- Closes and sets a hip belt at the front of a worn lifting suit.
- Datum: the belt's left end and its lower edge.
- The belt is 947 mm long, 104 mm high at its ends and 1.5 mm thick, with a loop face outside. Binding tape covers the lowest 10 mm of that face.
- It must close on waists from 780 to 1,070 mm. At about 960 mm the belt's ends stand 16 mm apart.
- The flap is sewn on the left end, where the last 42 mm are free for the seam.
- A chest-strap anchor on the right half starts 57 mm above the lower edge, in the flap's path.
- Pull along the belt: 90 N, for hours, with the wearer moving.
- The wearer opens and closes it by hand, over work clothes.
- One a suit, 50 a year.

The largest waist sets the length. At 1,070 mm the belt's ends are about 128 mm apart. With 42 mm sewn down, a strip 218 mm long reaches 176 mm past the left end, so 48 mm still lies on the right half.

The binding and the anchor set the height. The flap runs from 10 to 55 mm above the belt's lower edge and passes 2 mm under the anchor's foot. That makes it 45 mm wide.

At the largest waist the grip is 48 x 45 = 2,160 mm², so 90 N shears it at 0.04 N/mm².

I use hook-faced webbing, 1.5 mm thick, because it grips the loop face at any place and needs no buckle or row of holes. The laser cuts it to length. It is a plain strip of constant width, drawn as it lies round the front of the waist.

The model, in CadQuery:

```python
"""Belt flap. It starts at its sewn end, x = 0; the belt's left end is at x = 42 and its lower edge at z = 186. z is up, y away from the wearer."""

import math
import cadquery as cq

BELT_T = 1.5
BELT_FLAT = 50
BELT_R = 109
BELT_FRONT = 42
FLAP_LAP, FLAP_EDGES = 160, (196, 241)  # the flap's hook face grips the belt's loop face anywhere: it sets waists of 780 to 1070


def point(frame, *p):
    return (frame * cq.Location(p)).toTuple()[0]


def leg_length(leg):
    return leg[0] if len(leg) == 1 else leg[0] * math.radians(abs(leg[1]))


def course_length(legs):
    return sum(map(leg_length, legs))


def course(legs, s):
    """The place at s along legs that start along +x in the XY plane: (length,) runs straight, (radius, angle) turns left."""
    here = cq.Location()
    for k, leg in enumerate(legs):
        run = s if k == len(legs) - 1 else min(s, leg_length(leg))
        if len(leg) == 1:
            here = here * cq.Location((run, 0, 0))
        else:
            r = math.copysign(*leg)
            turn = cq.Location((0, 0, 0), (0, 0, 1), math.degrees(run / r))
            here = here * cq.Location((0, r, 0)) * turn * cq.Location((0, -r, 0))
        s -= run
        if s <= 0:
            break
    return here


def stations(start, end, step):
    count = max(round((end - start) / step), 3)
    return [start + (end - start) * k / count for k in range(count + 1)]


def cloth(legs, thickness, edges, step=8):
    """A cloth laid along its legs, between its two edges along z."""
    places = [course(legs, s) for s in stations(0, course_length(legs), step)]
    inner, outer = [
        [point(here, 0, y, 0)[:2] for here in places]
        for y in (-thickness / 2, thickness / 2)
    ]
    return (
        cq.Workplane("XY", origin=(0, 0, edges[0]))
        .moveTo(*inner[0])
        .spline(inner[1:], includeCurrent=True)
        .lineTo(*outer[-1])
        .spline(outer[-2::-1], includeCurrent=True)
        .close()
        .extrude(edges[1] - edges[0])
    )


FLAP_R = BELT_R + BELT_T
FLAP_LEGS = [(2 * BELT_FLAT,), (FLAP_R, -math.degrees((FLAP_LAP - BELT_FRONT - 4) / FLAP_R)), (4,)]

result = cloth(FLAP_LEGS, BELT_T, FLAP_EDGES, 4)
```
